- Datum: the plane of four retaining tabs, 2.6 × 0.25 mm each, that close to 4.9 mm across and must find a solid floor and a catch at any roll.
- The part takes 30 A from a 4.0 mm pin, through a separate leaf spring, into a 4 or 6 mm² cable.
- Leaf spring: 10.5 mm long, works when its outside is held to 4.6 mm; it must bear on the wall at both ends and stay put as the pin slides. It goes in from the front.
- Pin tip: comes back to 15.9 ahead of the datum.
- Plastic bore: 5.5 mm at its front end, 23.0 ahead, widening to 5.9 at a stop 2.3 ahead; a 6.4 guide lies behind it.
- Rear: hand crimp, strands to be visible; a seal starts 14 behind.
- Pull: up to 80 N. Temperature: up to 105 °C.
- Need: 2,000,000 a year.

The wall between spring and plastic sets the size. With a 4.6 mm bore and a 5.4 mm outside, the copper is 0.4 mm thick, or 6.3 mm² in section, just above the largest cable. It is cold formed from copper ETP wire and tinned.

The spring needs a pocket closed at both ends, which forming cannot leave. So the bore is made open, with a step 11.1 mm behind the mouth. Once the spring is in, the rim is rolled in to 4.16 mm. That leaves 10.6 mm for the 10.5 mm spring, and the 4.0 mm pin still passes.

The front stands 22.7 mm ahead, which leaves the 0.3 mm of forward travel that the tabs need to drop. They catch a 6.2 mm collar, 2 mm long, and lie on the solid root of the 5.0 mm crimp barrel. The barrel's hole is 3.4 × 7.5 mm, with a 1.2 mm sight hole near its bottom.

The model, in CadQuery:

```python
"""Socket contact, along X: the datum, at the back of the collar, is x = 0, and the mouth points to -X."""

import cadquery as cq

NOSE_BODY_L = 12
CONTACT_X = -7  # where the datum lies along the plastic housing; used here only to work out the length
END_PLAY = 0.3  # a contact goes this much further in, so that the tabs can drop behind it
NOSE_L = 22.5
LIP_L = 4.5
COLLAR_R, COLLAR_L, COLLAR_EDGE = 3.1, 2, 0.15
BARREL_R, BARREL_L, WIRE_R, WIRE_L = 2.5, 9.5, 1.7, 7.5  # a closed crimp barrel, for 4 to 6 mm2
SIGHT_X, SIGHT_D = 3, 1.2  # the strands show in this hole when they are fully in
SOCKET_L = NOSE_BODY_L + NOSE_L - LIP_L - END_PLAY + CONTACT_X
SOCKET_R, SOCKET_BORE_R, ENTRY_R, CURL_L = 2.7, 2.3, 2.08, 0.5
LEAF_L = 8.5
LOUVRE = dict(band=2)
LOUVRE_X = CURL_L + 0.1 + LEAF_L - SOCKET_L


def contact(r, length):
    """A shank, a collar all round, and the crimp barrel, whose solid root is the floor under the retaining tabs."""
    return (
        cq.Workplane("XY")
        .polyline([(-length, 0), (-length, r), (-COLLAR_L, r), (-COLLAR_L, COLLAR_R), (0, COLLAR_R), (0, BARREL_R),
                   (BARREL_L, BARREL_R), (BARREL_L, WIRE_R + 0.4), (BARREL_L - 0.6, WIRE_R),
                   (BARREL_L - WIRE_L, WIRE_R), (BARREL_L - WIRE_L - 0.5, 0)])
        .close()
        .revolve(360, (0, 0, 0), (1, 0, 0))
        .edges("%CIRCLE")
        .edges(cq.selectors.BoxSelector((-COLLAR_L - 0.1, -1, -1), (0.1, 1, 1)))
        .fillet(COLLAR_EDGE)
    )


def socket_blank(length=SOCKET_L - CURL_L):
    """The louvre spring slides into the open bore as far as the step."""
    step = LOUVRE_X + LOUVRE["band"]
    bore = (
        cq.Workplane("XY")
        .polyline([(-length, 0), (-length, SOCKET_BORE_R), (step, SOCKET_BORE_R), (step, ENTRY_R),
                   (step + 1, ENTRY_R), (step + 1.5, 0.5), (step + 1.5, 0)])
        .close()
        .revolve(360, (0, 0, 0), (1, 0, 0))
    )
    return contact(SOCKET_R, length).cut(bore)


def drilled(blank):
    sight = cq.Workplane("XY", origin=(SIGHT_X, 0, 0)).circle(SIGHT_D / 2).extrude(BARREL_R)
    return blank.cut(sight)


# the rim, rolled in over the louvre spring
curl = (
    cq.Workplane("XY", origin=(-SOCKET_L, 0, 0))
    .polyline([(CURL_L, SOCKET_R), (0, SOCKET_R), (0, ENTRY_R + 0.1), (0.15, ENTRY_R), (CURL_L - 0.2, ENTRY_R),
               (CURL_L, SOCKET_BORE_R)])
    .close()
    .revolve(360, (0, 0, 0), (1, 0, 0))
    .faces("<X")
    .edges(cq.selectors.RadiusNthSelector(-1))
    .fillet(CURL_L - 0.1)
)

result = drilled(socket_blank()).union(curl)
```
